- Edge of the round hatch on top of a drone's hull. It has to stiffen the thin skin there and give a removable dome a watertight seat.
- Datum: the hatch's axis, with z = 0 on the hull's flat top.
- Hull: a hole 204 mm across in a skin about 1.3 thick, flat out to a radius of 114.
- Dome: 208 across, its underside at z = 3.5.
- Seal: a foam ring between radii of 98.5 and 104, 3 thick when free, to be squeezed to 2.
- Four M3 screws come down through the dome on a radius of 93, at 45° to the axes. They are undone often.
- Electronics stand up through the hatch within a radius of 70. Under the hatch's edge, 20 is free below the hull's top.
- Rain, sun and rotor wash. 30 a year.

The seal works only if its squeeze is set by something hard, so the rim has both a soft seat and a stop. The ledge for the foam lies at z = 1.5. Four 10 mm lugs rise to z = 3.5, where the dome lands on them and leaves the foam exactly 2 mm. Between the screws, about 130 mm apart, only the dome's own stiffness keeps the foam from bowing it upward, so the squeeze midway still has to be measured on the first dome.

Each lug has a 4 mm hole for a metal M3 insert, since threads in nylon would wear out with frequent opening. The lugs are joined to the ring by short bridges.

A spigot with a radius of 101.3 mm drops into the hatch with 0.7 mm of play and centres the rim. Printed PA12 scatters by about 0.3%, here 0.6 mm across, in hull and rim alike, so the two can close in by 1.2 mm. The spigot has 1.4 mm across; with 0.2 mm a side it would have only 0.4 mm, and might not go in. The flange spreads over the flat skin to a radius of 114 mm, which gives a wide ring for bonding and stiffens the edge.

Outside the dome a thin wall rises to z = 6, 0.7 mm clear of it, and slopes away outward, so water running over the hull doesn't meet the seal directly. A gap of 0.4 mm could close, since dome and rim scatter as hull and rim do. Rain off the dome does reach the seal: it runs into the gap, and behind an unbroken wall it would stand up to 4.5 mm deep against the foam. Eight slots 4 mm wide, in line with the lugs and midway between them, go through the wall down to the ledge and drain it. Four at the lugs wouldn't do: when the drone leans forward by 10°, the gap would still fill to the brim midway between them, where the foam is squeezed least. With eight, no more than 1.4 mm can stand anywhere at that lean. Some drops still cling in so narrow a gap, but with little head to push them past the foam.

PA12 printed in powder suits thirty a year of a ring with lugs and steps.

The part in CadQuery (millimetres):

```python
"""Dome rim. Stiffens the hatch and carries the dome's gasket and inserts. Here z is from the hull's seam, 59 below its flat top."""

import math
import cadquery as cq

ARM_ANGLES = (45, 135, 225, 315)  # the dome's screws lie at these angles
HULL_TOP = [(114, 59), (130, 52), (150, 44), (175, 37.5), (203, 33.5), (260, 30)]  # radius, height of the ridge
HATCH_R = 102
RIM_R, RIM_Z = HULL_TOP[0]
DOME_R = 104
DOME_SEAT = 62.5
DOME_EDGE = 65
DOME_SCREW_R = 93
DOME_LUG_D = 10
GASKET_FITTED = 2
GASKET_W = 5.5
RIM_PLAY = 0.7  # a side, in the hatch and round the dome: each printed part scatters by 0.6 across
DRAIN_W = 4


def polar(radius, angle):
    return radius * math.cos(math.radians(angle)), radius * math.sin(math.radians(angle))


DOME_SCREWS = [polar(DOME_SCREW_R, a) for a in ARM_ANGLES]

ledge, inner = DOME_SEAT - GASKET_FITTED, DOME_R - GASKET_W - 1
rim = (
    cq.Workplane("XZ")
    .polyline([(RIM_R, RIM_Z), (RIM_R, RIM_Z + 1.5), (DOME_R + 1.5, DOME_EDGE), (DOME_R + RIM_PLAY, DOME_EDGE), (DOME_R + RIM_PLAY, ledge), (inner, ledge),
               (inner, RIM_Z - 4), (HATCH_R - RIM_PLAY - 0.8, RIM_Z - 4), (HATCH_R - RIM_PLAY, RIM_Z - 3), (HATCH_R - RIM_PLAY, RIM_Z)])
    .close()
    .revolve(360, (0, 0, 0), (0, 1, 0))
)

# drains through the wall, at the lugs and midway between them
drains = (
    cq.Workplane("XY", origin=(0, 0, ledge))
    .polarArray(RIM_R, 0, 360, 8)
    .rect(2 * (RIM_R - DOME_R), DRAIN_W)
    .extrude(10)
)
rim = rim.cut(drains)

webs = (
    cq.Workplane("XY", origin=(0, 0, ledge))
    .polarArray(DOME_SCREW_R + 3, 45, 360, 4)
    .rect(6, DOME_LUG_D + 2)
    .extrude(RIM_Z - 4 - ledge)
)
seat = cq.Workplane("XY", origin=(0, 0, DOME_SEAT)).pushPoints(DOME_SCREWS)
lugs = seat.circle(DOME_LUG_D / 2).extrude(-9)
holes = cq.Workplane("XY", origin=(0, 0, DOME_SEAT)).pushPoints(DOME_SCREWS).circle(2).extrude(-9)
rim = rim.union(webs).union(lugs).cut(holes)

result = rim
```
